- Fixed internal gear for both stages of a 20:1 planetary gearbox, and the middle of its housing. 3,000 a year.
- Datum: joint face with the front flange, z = 0, rearward positive.
- Flange: 48 H7 recess, 5.3 mm deep; eight M3 screws on a 54 mm circle, the first at 22.5°, and a 3 mm dowel at 0° on the same circle.
- Output planets: 24 teeth, module 0.6, 20°, orbit radius 14.4 mm, z = -4.75 to 8.25.
- Input planets: 27 teeth, same module, orbit radius 13.5 mm, z = 28.05 to 36.05.
- Between them, a 42 x 8 mm bearing at z = 13.7 to 21.7 must run true to the teeth. It comes in along the axis and pushes rearward with 340 N.
- Rear housing: 58 H7 recess, 5.8 mm deep, with its floor at z = 38.3; four M3 screws on a 52 mm circle, the first at 0°, and a 3 mm dowel at 22.5° on the same circle.
- Both neighbours are 61 mm round.
- Output torque 30 N m; 347 N per output tooth contact. Greased.

Both planet sets fit 72 teeth of module 0.6, so one broach can cut the whole length. The part is turned from 42CrMo4 tube toughened to 30 HRC. At 347 N over 13 mm the hollow flanks see about 530 MPa, so no later quench is needed to distort them.

The teeth run on into the 47.98 mm front spigot, because the output planets reach there. That leaves 1.6 mm of wall outside the tooth roots.

The tips are bored to 42.3 mm, except for a land from z = 12.7 to 24.5 ground to 42 mm. The bearing slides through the bore and seats on this land, centred by the teeth themselves. A snap-ring groove behind it, 42.9 mm across, takes the push. Only about a third of the circle is tooth, some 20 mm², which gives 17 MPa.

The rear register is 57.99 mm. The outer shoulder stops 0.1 mm short of the housing, so only the end face under the screws bears.

CAD program (FreeCAD, mm):

```python
"""Ring gear. Between the two stages its tips are ground to a sliding seat (H6) for the 16004, which centres the output carrier in the teeth."""

import math
import FreeCAD as App
import Part
from FreeCAD import Vector

LEAD = 0.5  # lead-in of seats, spigots and shaft ends
EDGE = 0.2  # broken edge
TIGHT = 0.02  # interference of the dowels
PITCH = {3: 0.5, 4: 0.7, 5: 0.8, 8: 1.25}  # ISO metric coarse
TAP_DRILL = {3: 2.5, 4: 3.3, 5: 4.2, 8: 6.8}
DOWEL_D = 3
DOWEL_IN = 5
OUTPUT_BEARING = (17, 35, 10, 22)  # 6003 NR
CARRIER_BEARING = (20, 42, 8, 27.2)  # 16004
BARREL_D = 61
FACE_SCREWS = 8
FACE_PCD = 54
FLANGE_L = 22.5
RING_L = 32.5
X_RING = FLANGE_L
X_HOUSING = X_RING + RING_L
SPIGOT_D, SPIGOT_H, SPIGOT_PLAY = 48, 5, 0.02  # ring gear into flange (H7/g6)
STEP_D, STEP_PLAY = 58, 0.01  # ring gear into input housing (H7/g6), which centres the first sun in the teeth
SEAM_GAP = 0.1
REAR_PCD, REAR_DOWEL_AT = 52, 22.5  # circle of the rear screws and dowel, and the dowel's angle
RING_THREAD = 8.5
COLLAR_T = 1.5
PUSH_GROOVE = 42.9
PUSH_CLIP_T = 1.5
PUSH_LAND = 1.2
X_OUTPUT_CARRIER = OUTPUT_BEARING[2] + COLLAR_T
MODULE = 0.6
PRESSURE_ANGLE = 20
RING_TEETH = 72
THINNING = 0.013  # off each tooth; with the needles' play, 11 arcmin of backlash at the output
RING_BORE = 42.3  # tips shortened to clear the planets' root fillets
RING_ROOT = MODULE * (RING_TEETH + 2.5)
INPUT_W = 8
OUTPUT_W = 13
WASHER_T = 0.8
DISC_T = 0.8
STAGE_SHIM = (42, 30, 0.5)  # DIN 988, made up from 0.2 to 0.7 to leave the first carrier free with the shaft pushed in
FLOAT = 0.1  # end play at each running face
FIRST_CARRIER_T = 5
FRONT_CHEEK_T = 5.4
REAR_CHEEK_T = 4
CARRIER_GAP = 0.5
WINDOW_L = 2 * WASHER_T + OUTPUT_W + 2 * FLOAT
X_OUTPUT_STAGE = X_OUTPUT_CARRIER + FRONT_CHEEK_T
X_CAGE_END = X_OUTPUT_STAGE + WINDOW_L + REAR_CHEEK_T
X_CARRIER_BEARING = X_CAGE_END + CARRIER_GAP
X_SHAFT_END = X_CARRIER_BEARING + CARRIER_BEARING[2]
X_FIRST_CARRIER = X_SHAFT_END + CARRIER_GAP
X_INPUT_STAGE = X_FIRST_CARRIER + FIRST_CARRIER_T
X_INPUT_DISC = X_INPUT_STAGE + 2 * WASHER_T + INPUT_W + 2 * FLOAT
X_STAGE_END = X_INPUT_DISC + DISC_T + STAGE_SHIM[2]
STEP_H = X_STAGE_END - X_HOUSING  # the ring gear's bore centres the disc and the shim
GROOVE_PLAY = 0.1


def stepped(start, *runs, bore=False):
    """A contour [(diameter, z), ...] of runs (diameter, to z, chamfer); each outer corner is chamfered."""
    inward = 2 if bore else -2
    points = []
    for k, (d, end, corner) in enumerate(runs):
        free = [not 0 <= n < len(runs) or (runs[n][0] - d) * inward > 0 for n in (k - 1, k + 1)]
        points += [(d + inward * corner, start), (d, start + corner)] if corner and free[0] else [(d, start)]
        points += [(d, end - corner), (d + inward * corner, end)] if corner and free[1] else [(d, end)]
        start = end
    return [point for point, before in zip(points, [None, *points]) if not before or math.dist(point, before) > 1e-6]


def half_section(outside, bore):
    """The sketch that a turned piece is revolved from."""
    points = [Vector(d / 2, 0, z) for d, z in outside + bore[::-1]]
    return Part.Face(Part.makePolygon(points + points[:1]))


def polar(radius, angle):
    return radius * math.cos(math.radians(angle)), radius * math.sin(math.radians(angle))


def circle_of(pcd, count, start=0):
    return [polar(pcd / 2, start + k * 360 / count) for k in range(count)]


def facing_front(z, points):
    """Places for holes that are drilled from a front face toward the motor."""
    return [(Vector(x, y, z), Vector(0, 0, 1)) for x, y in points]


def facing_rear(z, points):
    return [(Vector(x, y, z), Vector(0, 0, -1)) for x, y in points]


def drill_depth(thread, depth):
    return depth + 3.5 * PITCH[thread]


def tapped(thread, depth, place, direction):
    """A blind tapped hole."""
    drilled = Part.makeCylinder(TAP_DRILL[thread] / 2, drill_depth(thread, depth), place, direction)
    return drilled.fuse(Part.makeCylinder(thread / 2, depth, place, direction))


def half_tooth(teeth, radius, thinning):
    """Half the angle that an involute tooth takes up at this radius."""
    alpha = math.radians(PRESSURE_ANGLE)
    roll = math.acos(min(1, MODULE * teeth / 2 * math.cos(alpha) / radius))
    thickness = math.pi * MODULE / 2 - thinning
    return math.degrees(thickness / (MODULE * teeth) + math.tan(alpha) - alpha - math.tan(roll) + roll)


def arc(*points):
    return Part.Arc(*[Vector(x, y, 0) for x, y in points]).toShape()


def toothed(teeth, root, tip, thinning):
    """An involute outline with a tooth on +X and fully rounded roots."""
    root, tip = root / 2, tip / 2
    foot = max(root, MODULE * teeth / 2 * math.cos(math.radians(PRESSURE_ANGLE)))
    flank = [(r, half_tooth(teeth, r, thinning)) for r in (foot, (foot + tip) / 2, tip)]
    step = 360 / teeth
    tooth = [
        arc(*[polar(r, -a) for r, a in flank]),
        arc(polar(tip, -flank[-1][1]), (tip, 0), polar(*flank[-1])),
        arc(*[polar(r, a) for r, a in flank[::-1]]),
        arc(polar(*flank[0]), polar(root, step / 2), polar(foot, step - flank[0][1])),
    ]
    edges = [edge.rotated(Vector(0, 0, 0), Vector(0, 0, 1), k * step) for k in range(teeth) for edge in tooth]
    return Part.Face(Part.Wire(edges))


FACE_HOLES = circle_of(FACE_PCD, FACE_SCREWS, 180 / FACE_SCREWS)
HOUSING_HOLES = circle_of(REAR_PCD, 4)
FRONT_DOWEL = [polar(FACE_PCD / 2, 0)]
REAR_DOWEL = [polar(REAR_PCD / 2, REAR_DOWEL_AT)]


def groove(d, z, width, to):
    """The section of a circlip groove, from its floor to the diameter that it opens on."""
    return half_section([(d, z), (d, z + width)], [(to, z), (to, z + width)])


RING_END = RING_L + STEP_H
RING_GROOVE = (PUSH_GROOVE, X_SHAFT_END - X_RING, PUSH_CLIP_T + GROOVE_PLAY)  # diameter, from z, width
RING_SEAT = (X_CAGE_END - X_RING - CARRIER_GAP, RING_GROOVE[1] + RING_GROOVE[2] + PUSH_LAND)  # from z, to z
RING_OUTSIDE = stepped(
    -SPIGOT_H,
    (SPIGOT_D - SPIGOT_PLAY, 0, LEAD),
    (BARREL_D, RING_L - SEAM_GAP, EDGE),
    (STEP_D - STEP_PLAY, RING_END, LEAD),
)
RING_INSIDE = stepped(
    -SPIGOT_H,
    (RING_BORE, RING_SEAT[0], 0.3),
    (CARRIER_BEARING[1], RING_SEAT[1], (RING_BORE - CARRIER_BEARING[1]) / 2),
    (RING_BORE, RING_END, EDGE),
    bore=True,
)

ring = half_section(RING_OUTSIDE, RING_INSIDE).revolve(Vector(0, 0, 0), Vector(0, 0, 1), 360)
ring = ring.cut(groove(*RING_GROOVE, CARRIER_BEARING[1]).revolve(Vector(0, 0, 0), Vector(0, 0, 1), 360))

gaps = toothed(RING_TEETH, RING_BORE - 3 * EDGE, RING_ROOT, -THINNING)
gaps.translate(Vector(0, 0, -RING_END))
ring = ring.cut(gaps.extrude(Vector(0, 0, 3 * RING_END)))

holes = [
    tapped(3, RING_THREAD, place, direction)
    for place, direction in facing_front(0, FACE_HOLES) + facing_rear(RING_END, HOUSING_HOLES)
]
holes += [
    Part.makeCylinder((DOWEL_D - TIGHT) / 2, DOWEL_IN, place, direction)
    for place, direction in facing_front(0, FRONT_DOWEL) + facing_rear(RING_END, REAR_DOWEL)
]
ring = ring.cut(holes)

result = ring
Part.show(result)
```
